Inside a mower's control box, 814 mm wide, this part holds a row of batteries 715 mm long, 77 deep and 170 high, 25 kg in all, with the electrics behind them, and lifts out for service; 300 a year. From the middle of its lower rear edge, relays and fuses stand at x = -345, -285, -241, -210, -179 and 355, with M4 fixings 48 and 132 mm up; small fuses at -330 and 345 have theirs at ±26, 20 up; two motor controllers at -86 and 66 have theirs at ±67, 90 up; and a board at 228, centred 90 up, has M3 fixings at 0 and ±74 by ±46. A battery strap's M8 bolts pass down at x = ±386, 57 mm forward, and cable-gland nuts, 50 mm across flats and 57.7 across the corners, which point along x, stick in from the box's front at x = ±350, to 81.5 mm from the rear edge.

Batteries and electrics share one folded sheet, so the wiring can be done on the bench and lifted in whole. I use 2 mm DC01, 808 mm wide. The back rises 148 mm and takes all the electrics on its rear face, through 26 laser-cut holes for pressed-in studs and spacers. The batteries stand right against its front face and steady it. A 38 mm lip in front, with 0.5 mm of play, keeps them from sliding forward. It is only 638 mm long, so it ends before the gland nuts and the tray lifts out past them. Two 10 mm holes let the strap's bolts through the floor, so the same bolts hold tray and batteries. Two bends and no welds keep the back flat for the board.

The model, in FreeCAD:

```python
"""Battery tray. The origin is the middle of the control box's lower rear edge; the tray's own lower rear edge, from which the brief measures, lies 93 forward of it and 2 up."""

import FreeCAD as App
import Part
from FreeCAD import Vector

SIDES = (-1, 1)
PLAY = 0.5
FLOOR_T = 2
STRAP_BOLTS = [(s * 386, 150) for s in SIDES]
TRAY_Y, TRAY_H, TRAY_W, TRAY_LIP = 93, 150, 808, (638, 40)
BATTERY_D = 77
BATTERY_Y = TRAY_Y + FLOOR_T + BATTERY_D / 2
LIP_Y = BATTERY_Y + BATTERY_D / 2 + PLAY
UNIT_Z = 92  # the electrics stand in a row on the tray's back
BOARD_X = 228
BOARD_HOLES = [(x, y) for x in (-74, 0, 74) for y in (-46, 46)]
CONTROLLER_X, CONTACTOR_X, FUSE_X, GENERATOR_FUSE_X, DRIVE_FUSE_X, SOLENOID_X = (-86, 66), -285, -345, -241, (-210, -179), 355
CONTROLLER_SCREW = 67
CONTROLLER_POST_D = 7.1
CONTROLLER_POSTS = [(x + s * CONTROLLER_SCREW, UNIT_Z) for x in CONTROLLER_X for s in SIDES]
LEAD_FUSE_X, LEAD_FUSE_Z, LEAD_FUSE_STUD = (-330, 345), 22, 26
UNIT_STUDS = [*((x, UNIT_Z + d) for x in (CONTACTOR_X, FUSE_X, GENERATOR_FUSE_X, *DRIVE_FUSE_X, SOLENOID_X) for d in (-42, 42)),
              *((x + s * LEAD_FUSE_STUD, LEAD_FUSE_Z) for x in LEAD_FUSE_X for s in SIDES)]


def round_bends(shape, r, *corners):
    """Round the edges that run along x through corners (y, z)."""
    middles = [Vector(0, y, z) for y, z in corners]
    edges = [e for e in shape.Edges if any(e.CenterOfMass.distanceToPoint(m) < 1e-3 for m in middles)]
    return shape.makeFillet(r, edges)


def back_holes(points, d):
    """Cutters through the tray's back at points (x, z)."""
    return [Part.makeCylinder(d / 2, 6, Vector(x, TRAY_Y - 1, z), Vector(0, 1, 0)) for x, z in points]


TRAY_BOARD_HOLES = [(BOARD_X + x, UNIT_Z + y) for x, y in BOARD_HOLES]

lip = LIP_Y + FLOOR_T
section = [(TRAY_Y, TRAY_H), (TRAY_Y, FLOOR_T), (lip, FLOOR_T), (lip, TRAY_LIP[1]),
           (LIP_Y, TRAY_LIP[1]), (LIP_Y, 2 * FLOOR_T), (TRAY_Y + FLOOR_T, 2 * FLOOR_T), (TRAY_Y + FLOOR_T, TRAY_H)]
points = [Vector(-TRAY_W / 2, y, z) for y, z in section]
tray = Part.Face(Part.makePolygon(points + points[:1])).extrude(Vector(TRAY_W, 0, 0))
tray = round_bends(tray, 2 + FLOOR_T, section[1], section[2])
tray = round_bends(tray, 2, section[5], section[6])

cutters = []
notch_w = TRAY_W - TRAY_LIP[0]
for s in SIDES:  # the lip stops short of the glands, so that the tray lifts out past their nuts
    cutters.append(Part.makeBox(notch_w, 14, TRAY_H, Vector(s * TRAY_W / 2 - notch_w / 2, lip - 7, 0)))
cutters += [Part.makeCylinder(10 / 2, 2 * FLOOR_T, Vector(x, y, 0)) for x, y in STRAP_BOLTS]
cutters += back_holes(UNIT_STUDS, 4)
cutters += back_holes(TRAY_BOARD_HOLES, 4.2)
cutters += back_holes(CONTROLLER_POSTS, CONTROLLER_POST_D)

result = tray.cut(cutters)
Part.show(result)
```
